This is the top skin of a three-limbed outdoor drone, 150 a year, seen from above as one smooth surface that must let satellite signals through. Measured from the middle of the Y at the rim's mid-height, it meets the legs 259.3 mm out along two arms (about 70 mm wide there) and 378.3 mm out along the tail (about 64 mm), each leg reaching 12 mm under it with its surface 1.6 mm below the skin's outside; a lower shell stands 1.8 mm inside the same outline, and a satellite module 87 mm down the tail rises to 41 mm. Propellers sweep the last 100 mm of each arm at 22 mm height and the last 55 mm of the tail at 35 mm over its centreline; the tail's propeller also tilts 30° to either side, about a line along the tail 2.5 mm up, and its tips then dip by up to 8 mm; the skin bears only air and handling, must lift straight off, warms in the sun, and is too large for the maker's 400 mm moulding press.

A skin over half a metre long, too big for the press, points to vacuum forming. PC-ABS forms well, is tough and lets the satellite signal pass. Bare, it would yellow and turn brittle in the sun, so it is painted silver, with mica in place of metal flakes, which would screen the signal. The wall is 1.1 mm after forming, which leaves 0.5 mm of play over the legs' ends.

Everything opens downward so that the skin leaves its tool. The surface falls from a hump over the module into a lens across each limb, low enough to pass beneath the blades. The tightest place is under the tail's propeller: at full tilt its tips pass about 10 mm from the skin, and only about 2 mm when they dip. At the outline it turns down into a band 4 mm high, which flares 0.2 mm as draft. The band hides the lower shell's edge and stiffens a thin rim.

The limbs end 1.5 mm short of the legs, so the skin can lift off and grow in the sun. PC-ABS grows about 0.075 mm per metre and kelvin, so 35 K of warming lengthens the tail by 0.378 x 0.075 x 35 = 1.0 mm and each arm by 0.7 mm. A gap of 0.5 mm would do for lifting off, but it is 0.5 mm too small for the tail's growth and 0.2 mm for an arm's, and the skin would press on the legs and bow. With 1.5 mm, 0.5 mm stays open at the tail when hot, and the legs' 12 mm laps still cover the gap. The lower shell must grow too, so its designer is asked for the same 1.5 mm. There is no hole anywhere in the top skin: whatever holds it must be bonded inside, which keeps the top clean.

The model, in FreeCAD:

```python
"""Upper shell. z = 0 is the floor, and x = 0 the line between the front propellers' axes; the tail runs to -x. The middle of the Y at the rim's mid-height lies at (-161.7, 0, 102)."""

import math
import FreeCAD as App
import Part
from FreeCAD import Vector

HALF_SPAN, TAIL_LENGTH, SWEEP = 280, 650, 60
CENTRE_X = -HALF_SPAN / math.tan(math.radians(SWEEP))
ARM_REACH = HALF_SPAN / math.sin(math.radians(SWEEP))
TAIL_REACH = TAIL_LENGTH + CENTRE_X
RIM_Z, RIM = 102, 4  # middle and height of the band round the outline
ARM_JOINT, TAIL_JOINT = 64, 110  # the legs begin this far inboard of the propellers' axes: they curl down, and would lock on the skin's tool
NOSE_REACH, WAIST_REACH = 124, 104  # from the middle of the Y to the edge between two limbs
ARM_FRONT_EDGE = [(130, 65), (175, 49), (225, 39), (275, 33.5), (325, 30)]
ARM_REAR_EDGE = [(115, 62.5), (175, 47.5), (225, 39), (275, 33.5), (325, 30)]
TAIL_EDGE = [(120, 60), (200, 43.5), (290, 35.5), (380, 32), (490, 30)]
BACK_LINE = [(-46, 115), (-60, 130), (-85, 146), (-145, 160), (-200, 158), (-300, 146), (-420, 134), (-540, 124)]  # (x, z)
BELLY_LINE = [(-46, 73), (-60, 52), (-85, 36), (-135, 27), (-200, 32), (-300, 48), (-420, 69), (-540, 84)]
HUMP_WIDTH = {1: 72, -1: 68}  # where the hump of back and belly has sunk to about a quarter, on its way out into the limbs
ARM_CROWN = {1: 3.3, -1: 3.1}  # fullness of the limbs above and below the rim
EDGE_ROUND = 2.5
WALL = 1.1
FLARE = 0.2
SHELL_PLAY = 1.5  # a seam at each leg lets the shells lift off, and grow by up to 1 mm in the sun


def curve(table):
    """A fair curve through (x, value) rows; it runs straight on past its ends."""
    xs, ys = zip(*sorted(table))
    h = [b - a for a, b in zip(xs, xs[1:])]
    rate = [(b - a) / d for a, b, d in zip(ys, ys[1:], h)]
    bend = [0.0] * len(xs)
    for _ in range(40):
        for k in range(1, len(h)):
            bend[k] = (6 * (rate[k] - rate[k - 1]) - h[k - 1] * bend[k - 1] - h[k] * bend[k + 1]) / (2 * (h[k - 1] + h[k]))

    def value(x):
        k = min(max(sum(a <= x for a in xs) - 1, 0), len(h) - 1)
        t = min(max(x - xs[k], 0), h[k])
        slope, change = rate[k] - h[k] * (2 * bend[k] + bend[k + 1]) / 6, (bend[k + 1] - bend[k]) / h[k]
        return ys[k] + t * (slope + t * (bend[k] / 2 + t * change / 6)) + (x - xs[k] - t) * (slope + t * (bend[k] + t * change / 2))

    return value


def turned(a, b, angle):
    c, s = math.cos(math.radians(angle)), math.sin(math.radians(angle))
    return a * c - b * s, a * s + b * c


def plan(heading, r, across=0.0):
    """x and y of a point that lies r along a limb, and across to its left."""
    a, b = turned(r, across, heading)
    return CENTRE_X + a, b


def edge_line(right, reach, left):
    """The edge between two limbs, as its reach from the middle of the Y over the distance along it."""
    rows = [turned(r, w, -SWEEP) for r, w in right] + [(reach, 0)] + [turned(r, -w, SWEEP) for r, w in left]
    return curve([(along, out) for out, along in rows])


FRONT_LINE = edge_line(ARM_FRONT_EDGE, NOSE_REACH, ARM_FRONT_EDGE)
WAIST_LINE = edge_line(ARM_REAR_EDGE, WAIST_REACH, TAIL_EDGE)


def margins(x, y):
    """How far a point of the plan lies inside the front, left and right edges."""
    waists = [turned(x - CENTRE_X, side * y, -2 * SWEEP) for side in (1, -1)]
    return [FRONT_LINE(y) - (x - CENTRE_X), *(WAIST_LINE(along) - reach for reach, along in waists)]


def swell(x, y):
    """Zero on the outline, and a lens across each limb."""
    a, b, c = margins(x, y)
    return math.sqrt(max(a * b * c / (a * b + b * c + c * a) + EDGE_ROUND, 0)) - math.sqrt(EDGE_ROUND)


HUMP = {side: curve([(x, (side * (z - RIM_Z) - RIM / 2) / swell(x, 0) - ARM_CROWN[side]) for x, z in line])
        for side, line in ((1, BACK_LINE), (-1, BELLY_LINE))}


def slopes(x, y, side):
    return [(skin(x + a, y + b, side) - skin(x - a, y - b, side)) / 0.02 for a, b in ((0.01, 0), (0, 0.01))]


def skin(x, y, side, depth=0.0):
    """Height of the upper (side 1) or lower (side -1) skin, or of the surface that lies depth inside it."""
    if depth:
        return skin(x, y, side) - side * depth * math.hypot(1, *slopes(x, y, side))
    t = (y / HUMP_WIDTH[side]) ** 2
    return RIM_Z + side * (RIM / 2 + swell(x, y) * (ARM_CROWN[side] + HUMP[side](x) * math.exp(-0.5 * t - 0.8 * t * t)))


def edge_across(heading, r, hand):
    """Where the outline lies to one hand of a limb's axis."""
    inside, outside = 0.0, hand * 130.0
    for _ in range(42):
        middle = (inside + outside) / 2
        inside, outside = (middle, outside) if min(margins(*plan(heading, r, middle))) > 0 else (inside, middle)
    return inside


ACROSS = [0, 0.1, 0.2, 0.31, 0.42, 0.53, 0.64, 0.74, 0.83, 0.9, 0.95, 0.98, 1]
SHELL_ENDS = {SWEEP: ARM_REACH - ARM_JOINT, 180: TAIL_REACH - TAIL_JOINT}


def ribs(heading, length, part, side, depth, inset):
    """Left and right rows of points on a skin, from a limb's axis to inset short of its edge. At the root (part 0) they lean back to the middle of the Y."""
    rows = []
    for hand in (1, -1):
        root = (NOSE_REACH if heading == SWEEP and hand < 0 else WAIST_REACH) * math.cos(math.radians(SWEEP))
        r = root + (length - root) * part
        a, b = Vector(*plan(heading, length * part)), Vector(*plan(heading, r, edge_across(heading, r, hand)))
        b = b - (b - a).normalize() * inset
        rows.append([Vector(p.x, p.y, skin(p.x, p.y, side, depth)) for p in [a + (b - a) * u for u in ACROSS]])
    return rows


def skirt(row, z, flare=FLARE):
    """The end, at height z, of the drafted skirt at a row's edge."""
    out = row[-1] - row[0]
    return Vector(row[-1].x, row[-1].y, z) + Vector(out.x, out.y, 0).normalize() * flare


def smooth(points):
    spline = Part.BSplineCurve()
    spline.interpolate(Points=points, Parameters=[float(k) for k in range(len(points))])
    return spline.toShape()


def section(first, second, between):
    """A closed section of two surfaces, each a left and a right row, with corners between their edges."""
    halves = []
    for a, b, corners in zip(first, second, between):
        corners = [a[-1], *corners, b[-1]]
        halves.append([smooth(a), *(Part.makeLine(p, q) for p, q in zip(corners, corners[1:])), smooth(b)])
    left, right = halves
    return Part.Wire(left + right[::-1])


def three_limbs(section_at, beyond=0.0, count=22):
    """One solid of the three limbs, each lofted through section_at(heading, length, part)."""
    faces = []
    for heading, length in SHELL_ENDS.items():
        wires = [section_at(heading, length + beyond, k / count) for k in range(count + 1)]
        limb = [*Part.makeLoft(wires, False, False, False, 8).Faces, Part.Face(wires[-1])]
        faces += limb
        if heading == SWEEP:
            faces += [face.mirror(Vector(0, 0, 0), Vector(0, 1, 0)) for face in limb]
    sewn = Part.makeCompound(faces)
    sewn.sewShape()
    solid = Part.Solid(sewn.Shells[0])
    if not solid.isValid():
        solid.fix(1e-7, 1e-7, 1e-3)
    return solid


def shell(side, inset, rim_end):
    def section_at(*place):
        outer, inner = ribs(*place, side, 0, inset), ribs(*place, side, WALL, inset + WALL)
        return section(outer, inner, [(skirt(a, rim_end), skirt(b, rim_end)) for a, b in zip(outer, inner)])

    return three_limbs(section_at, -SHELL_PLAY)


result = shell(1, 0, RIM_Z - RIM / 2)
Part.show(result)
```
